- Toothed lever of a pressure gauge: a link swings it 16.6°, and it turns the pointer's pinion 16 times as far.
- Datum: arbor axis. Angles run anticlockwise, seen from the front, from the line to the pinion; the sector swings that way as pressure rises.
- Pinion: 28.05 mm away, 11 teeth, module 0.3, 20°, profile shift +0.4.
- Arbor: press seat 2.73 mm across and 1 mm long, in front of a 4 mm collar.
- Link rivet: 1.2 mm neck, 4.55 mm from the arbor, at 126.8° when at rest. This radius must be adjustable at calibration, to set the span.
- Stop pillar: 3.5 mm across, 13.3 mm away at 22.8°. The sector must meet it after 19.2°, with its teeth still in mesh.
- A hairspring gives the pinion at least 0.024 N mm towards zero. The sector's weight must not overcome it.
- Runs in glycerine. 20,000 a year.

A ratio of 16 to an 11-tooth pinion means 176 teeth in the full circle, but only a short arc is used. The 19.2° swing passes 9.4 teeth, so I keep 17, which leaves more than three beyond the mesh at either end. A profile shift of -0.4 answers the pinion's +0.4 and keeps the 28.05 mm centres.

The part is blanked from 1 mm brass C260, its bore reamed to 2.7 mm for the press fit, and the teeth hobbed from that bore so that they run true.

The spoke is only 2.4 mm wide. Spoke and fan weigh about 0.8 g, centred some 17 mm out, or 0.13 N mm. The hairspring gives 0.024 × 16 = 0.38 N mm at the arbor, so it stays in charge. The spoke's straight edge meets the pillar.

The tail is a hairpin loop of metal 1.6 mm wide between boss and rivet eye. Brass bends and stays put, so opening or closing the loop sets the span. Inside corners are rounded 0.4 mm for the punch.

The part in CadQuery (millimetres):

```python
"""Sector."""

import cadquery as cq
from math import acos, cos, degrees, pi, radians, sin, tan

MODULE = 0.3
SECTOR_TEETH = 176
SHIFT = 0.4
BACKLASH = 0.03
PRESSURE_A = 20
FAN_TEETH = 17
SECTOR_T = 1
FAN_RIM, SPOKE_W, SPOKE_L = 1.8, 2.4, 23  # light, so that the hairspring outweighs it
TAIL, TAIL_A, LOOP_L, LOOP_W, BOSS_R, EYE_R = 4.55, -44, 4, 1.6, 2.2, 1.5
SEAT_D = 2.7
STAKE_PLAY = 0.1
RIVET_D = 1.2


def polar(r, angle):
    return (r * cos(radians(angle)), r * sin(radians(angle)))


def tip_radius(teeth, shift):
    return MODULE * (teeth / 2 + 1 + shift)


def tooth_gap(teeth, shift):
    """The space between two involute teeth, about +x."""
    alpha, tip = radians(PRESSURE_A), tip_radius(teeth, shift)
    base, root = MODULE * teeth / 2 * cos(alpha), tip - 2.25 * MODULE
    half = (pi / 2 - 2 * shift * tan(alpha) + BACKLASH / MODULE) / teeth - tan(alpha) + alpha
    low = max(base, root + 0.05)
    radii = [low + (tip + 0.02 - low) * i / 5 for i in range(6)]
    flank = [polar(r, degrees(half + tan(acos(base / r)) - acos(base / r))) for r in radii]
    mirrored = [(x, -y) for x, y in flank[::-1]]
    foot_x, foot_y = flank[0][0] * root / low, flank[0][1] * root / low
    end_x, end_y = flank[-1]
    return (
        cq.Workplane("XY")
        .moveTo(root, 0)
        .lineTo(foot_x, foot_y)
        .lineTo(*flank[0])
        .spline(flank[1:], includeCurrent=True)
        .lineTo(end_x + MODULE, end_y)
        .lineTo(end_x + MODULE, -end_y)
        .lineTo(end_x, -end_y)
        .spline(mirrored[1:], includeCurrent=True)
        .lineTo(foot_x, -foot_y)
        .close()
        .extrude(SECTOR_T)
    )


def sector_blank():
    """The fan points to -x. The loop of the tail is opened or closed to set the span."""
    half, rim = FAN_TEETH * 180 / SECTOR_TEETH, tip_radius(SECTOR_TEETH, -SHIFT)
    w = LOOP_W / 2
    tail = (
        cq.Workplane("XY")
        .moveTo(-w, 0)
        .lineTo(-w, -LOOP_L)
        .threePointArc((TAIL / 2, -LOOP_L - TAIL / 2 - w), (TAIL + w, -LOOP_L))
        .lineTo(TAIL + w, 0)
        .lineTo(TAIL - w, 0)
        .lineTo(TAIL - w, -LOOP_L)
        .threePointArc((TAIL / 2, -LOOP_L - TAIL / 2 + w), (w, -LOOP_L))
        .lineTo(w, 0)
        .close()
        .extrude(SECTOR_T)
        .union(cq.Workplane("XY").center(TAIL, 0).circle(EYE_R).extrude(SECTOR_T))
        .edges("|Z")
        .edges(cq.selectors.BoxSelector((TAIL - EYE_R, -EYE_R, 0), (TAIL + EYE_R, -0.5, SECTOR_T)))
        .fillet(0.4)
    )
    upper = [polar(rim, 180 - half), polar(rim - FAN_RIM, 180 - half), (-SPOKE_L, SPOKE_W / 2), (0, SPOKE_W / 2)]
    return (
        cq.Workplane("XY")
        .polyline(upper + [(x, -y) for x, y in upper[::-1]])
        .threePointArc((-rim, 0), upper[0])
        .close()
        .extrude(SECTOR_T)
        .union(cq.Workplane("XY").circle(BOSS_R).extrude(SECTOR_T))
        .union(tail.rotate((0, 0, 0), (0, 0, 1), TAIL_A))
        .edges("|Z")
        .edges(cq.selectors.BoxSelector((-SPOKE_L - 0.1, -BOSS_R, 0), (0, BOSS_R, SECTOR_T)))
        .fillet(0.4)  # rounds the inside corners for the punch
    )


sector = sector_blank()
gap = tooth_gap(SECTOR_TEETH, -SHIFT)
for i in range(FAN_TEETH + 1):
    angle = 180 + (i - FAN_TEETH / 2) * 360 / SECTOR_TEETH
    sector = sector.cut(gap.rotate((0, 0, 0), (0, 0, 1), angle))

sector = (
    sector.faces(">Z")
    .workplane(origin=(0, 0, SECTOR_T))
    .hole(SEAT_D)
    .pushPoints([polar(TAIL, TAIL_A)])
    .hole(RIVET_D + STAKE_PLAY)
)

result = sector
```
